- Drives three SPA belts from the motor of a coil winding machine, 2:1 down to a pulley of 200 mm pitch diameter.
- Distances count from the motor shaft's shoulder.
- Shaft: 28 mm, 60 mm long, with one key 8 x 7 x 50 mm, its middle at 30 mm, standing 3 mm out.
- Belts: 11 mm wide on the pitch line, 15 mm apart, the middle one at 30 mm.
- End fixing: a washer 40 mm across and an M10 bolt in the shaft's end.
- The motor's end cover begins 2 mm behind the shoulder.
- Torque: 26.5 N m rated, 40 N m at peak, both ways, at 1,440 r/min.
- The cabinet is ventilated, so dust gets in.
- Make 40 a year.

Half of 200 mm sets the pitch diameter at 100 mm. At peak the belts pull 40 / 0.05 = 800 N.
- It is turned from continuously cast iron bar. The piece is small enough to stay solid, so it needs no pattern, and turned all over it runs true.
- The grooves have an angle of 34 degrees. A V-belt's sides draw in when it bends round so small a pulley, and a wider groove would touch it only at its edges.
- The rim is 50 mm wide and centred on the belts at 30 mm, which puts it 5 mm clear of the shoulder.
- A 56 mm hub runs on past the rim at both ends. At the back it meets the shoulder; in front it ends at 61 mm, 1 mm beyond the shaft, so that the washer clamps it.
- The key bears 40 / 0.014 = 2.9 kN over 42 x 3 mm, about 23 MPa, so one is enough.
- Black phosphating protects the surface.

The model, in OpenSCAD:

```openscad
// Motor pulley.

$fn = 192;

PULLEY_D = 100;
BELTS = 3;
GROOVE_PITCH = 15;
PULLEY_W = 50;
PULLEY_RIM = 2.75;
MOTOR_SHAFT_D = 28;
MOTOR_SHAFT_L = 60;
HUB_D = 56;
EDGE = 1;

// DIN 6885 for the 28 mm shaft: width, depth in hub
KEY_W = 8;
KEY_HUB_DEPTH = 3.3;

eps = 0.01;


// A turned shape with both ends chamfered.
module land(d, z0, z1, edge = EDGE) {
    r = d / 2;
    rotate_extrude()
        polygon([
            [0, z0], [r - edge, z0], [r, z0 + edge],
            [r, z1 - edge], [r - edge, z1], [0, z1]
        ]);
}

// Cutter for a through bore with a lead-in at both ends.
module bore_through(d, z0, z1, edge = EDGE) {
    r = d / 2;
    rotate_extrude()
        polygon([
            [0, z0 - eps], [r + edge + eps, z0 - eps], [r, z0 + edge],
            [r, z1 - edge], [r + edge + eps, z1 + eps], [0, z1 + eps]
        ]);
}

module keyway(d, z0, z1) {
    translate([0, -KEY_W / 2, z0 - eps])
        cube([d / 2 + KEY_HUB_DEPTH, KEY_W, z1 - z0 + 2 * eps]);
}

module keyed_bore(d, z0, z1) {
    bore_through(d, z0, z1);
    keyway(d, z0, z1);
}

// SPA grooves, 11 wide on the pitch line; the middle of the rim lies at z = 0.
module pulley(pitch_d, groove_angle) {
    slope = tan(groove_angle / 2);
    r = pitch_d / 2;
    bottom = -11;
    top = PULLEY_RIM + eps;

    rotate_extrude()
        difference() {
            translate([0, -PULLEY_W / 2])
                square([r + PULLEY_RIM, PULLEY_W]);
            for (k = [0 : BELTS - 1])
                translate([r, (k - (BELTS - 1) / 2) * GROOVE_PITCH])
                    polygon([
                        [bottom, -(5.5 + bottom * slope)],
                        [top, -(5.5 + top * slope)],
                        [top, 5.5 + top * slope],
                        [bottom, 5.5 + bottom * slope]
                    ]);
        }
}


difference() {
    union() {
        pulley(PULLEY_D, 34);
        land(HUB_D, -MOTOR_SHAFT_L / 2, MOTOR_SHAFT_L / 2 + 1);
    }
    keyed_bore(MOTOR_SHAFT_D, -MOTOR_SHAFT_L / 2, MOTOR_SHAFT_L / 2 + 1);
}
```
